- Joins a drone's carbon arm tube to a socket on the body, by hand; six per aircraft, 900 a year.
- Datum: the socket's face, with the arm pointing outward.
- Socket: bore 35 H8, 40 mm usable depth, flat face from 39 to 43 mm across. The bore's outer 2.7 mm are opened to 38.2 mm for an O-ring 35 x 2, which seals on the nose. A collar bored 45.5 mm pulls the spigot against that face; the flange enters it through its M45 x 1.5 thread, 43.4 mm inside.
- Arm tube: 35 mm outside, 33 mm inside, starting 3 mm outside the face.
- Parallel key 3 x 3 x 16 mm at one side, 4 to 20 mm inside the socket.
- Electrical plug in the inner end: body 29.9 x 12 mm, with a 3 x 3 mm rib in line with the key.
- Snap button, 6 mm, on top at 24.3 mm outside the face; its spring clip needs a 29 mm bore.
- Two 3.2 mm rivets through the tube at 38 mm, 35 degrees below level on each side.
- Half the arms need the key on the opposite side, with the button still on top.
- Load: 89 N upward, 497 mm outside the face. Wires pass through.

One turned piece in 6061-T6 takes the arm's 44 N m into the socket. The nose is 34.95 mm in diameter and 40 mm long, a close sliding fit. A 42.8 x 3 mm flange passes inside the collar and stops against the socket's face.

The tail is 32.75 mm across and 50 mm long, leaving 0.125 mm for glue all round. The bond is pressed with about 6 x 44,000 / (50² x 32.75) = 3.2 MPa.

The clip sets the 29 mm bore, opened to 30 mm for the plug. The 1.8 mm key seat leaves 1.2 mm of wall under it. The rib's notch is milled in line with the seat.

Button and rivet holes are drilled twice, half a turn apart, so one piece serves both hands and the tube covers the unused set. At the two 6.2 mm holes the tail alone would see about 43 MPa.

The model, in build123d:

```python
"""Arm spigot. The nose's inner tip is at z = 0 and the arm points to +z, so the socket's face is at z = 40; +y is up, and the key is at +x.
SOCKET_FACE, COLLAR_FROM, LOCK_AT and ARM_RIVET_AT are measured from the middle of the aircraft."""

from build123d import *

GLUE = 0.25  # play of a bonded seat, on the diameter
LEAD = 0.5  # lead-in chamfer
RIVET_HOLE = 3.3
RIVET_GRIP = 3
TUBE_D = 35
ARM_WALL = 1
SOCKET_FACE = 303
NOSE_D, NOSE_PLAY, NOSE_L = 35, 0.05, 40  # H8/f7
SPIGOT_BORE, SPIGOT_FLANGE_D, SPIGOT_FLANGE_T, SPIGOT_BOND = 29, 42.8, 3, 50
KEY_W = 3
KEY_L = 16
KEY_FROM = 20
KEY_SUNK = 1.8
COLLAR_FROM = 287
COLLAR_L = 37
LOCK_D = 6
LOCK_HOLE = 6.2
LOCK_GAP = 0.3
LOCK_AT = COLLAR_FROM + COLLAR_L + LOCK_GAP + LOCK_D / 2
ARM_RIVET_AT, ARM_RIVETS = 341, (215, 325)  # degrees round the arm, with 90 on top
ARM_HOLES = [(LOCK_HOLE, LOCK_AT, 90), *((RIVET_HOLE, ARM_RIVET_AT, angle) for angle in ARM_RIVETS)]
NOSE_FROM = SOCKET_FACE - NOSE_L
PLUG_SEAT_D = 30
INSERT_L = 12
RIB_L = 3


def half_section(outside, inside):
    """The sketch that a turned piece is revolved from; both profiles are (radius, z), with z rising."""
    with BuildSketch(Plane.XZ) as section:
        Polygon(*outside, *reversed(inside), align=None)
    return section.sketch


def on_round(diameter, z, angle):
    """On the outside of a round about z, with z pointing out of it."""
    return Rot(0, 0, angle) * Pos(diameter / 2, 0, z) * Rot(0, 90, 0)


SPIGOT_L, SPIGOT_NOSE_R, SPIGOT_TAIL_R = NOSE_L + SPIGOT_FLANGE_T + SPIGOT_BOND, (NOSE_D - NOSE_PLAY) / 2, (TUBE_D - GLUE) / 2 - ARM_WALL
SPIGOT_OUT = [(SPIGOT_NOSE_R - LEAD, 0), (SPIGOT_NOSE_R, 2), (SPIGOT_NOSE_R, NOSE_L), (SPIGOT_FLANGE_D / 2, NOSE_L), (SPIGOT_FLANGE_D / 2, NOSE_L + SPIGOT_FLANGE_T),
              (SPIGOT_TAIL_R, NOSE_L + SPIGOT_FLANGE_T), (SPIGOT_TAIL_R, SPIGOT_L - LEAD), (SPIGOT_TAIL_R - LEAD, SPIGOT_L)]
SPIGOT_IN = [(PLUG_SEAT_D / 2 + LEAD, 0), (PLUG_SEAT_D / 2, LEAD), (PLUG_SEAT_D / 2, INSERT_L + 1), (SPIGOT_BORE / 2, INSERT_L + 2),
             (SPIGOT_BORE / 2, SPIGOT_L - 2), (SPIGOT_BORE / 2 + LEAD, SPIGOT_L)]
KEY_SEAT = on_round(2 * (SPIGOT_NOSE_R - KEY_SUNK), KEY_FROM + KEY_L / 2, 0)
SPIGOT_HOLES = [(d, r - NOSE_FROM, angle + turn) for d, r, angle in ARM_HOLES for turn in (0, 180)]  # a set for each hand; the tube covers the other

with BuildPart() as spigot:
    revolve(half_section(SPIGOT_OUT, SPIGOT_IN), Axis.Z)
    with BuildSketch(KEY_SEAT):
        SlotOverall(KEY_L, KEY_W)
    extrude(amount=KEY_W, mode=Mode.SUBTRACT)
    with BuildSketch(on_round(0, 0, 0)):  # notch for the plug's rib, in line with the key
        SlotCenterToCenter(2 * RIB_L, KEY_W)
    extrude(amount=NOSE_D / 2, mode=Mode.SUBTRACT)
    for diameter, z, angle in SPIGOT_HOLES:
        with Locations(on_round(TUBE_D, z, angle)):
            Hole(diameter / 2, 2 * RIVET_GRIP)

result = spigot.part
```
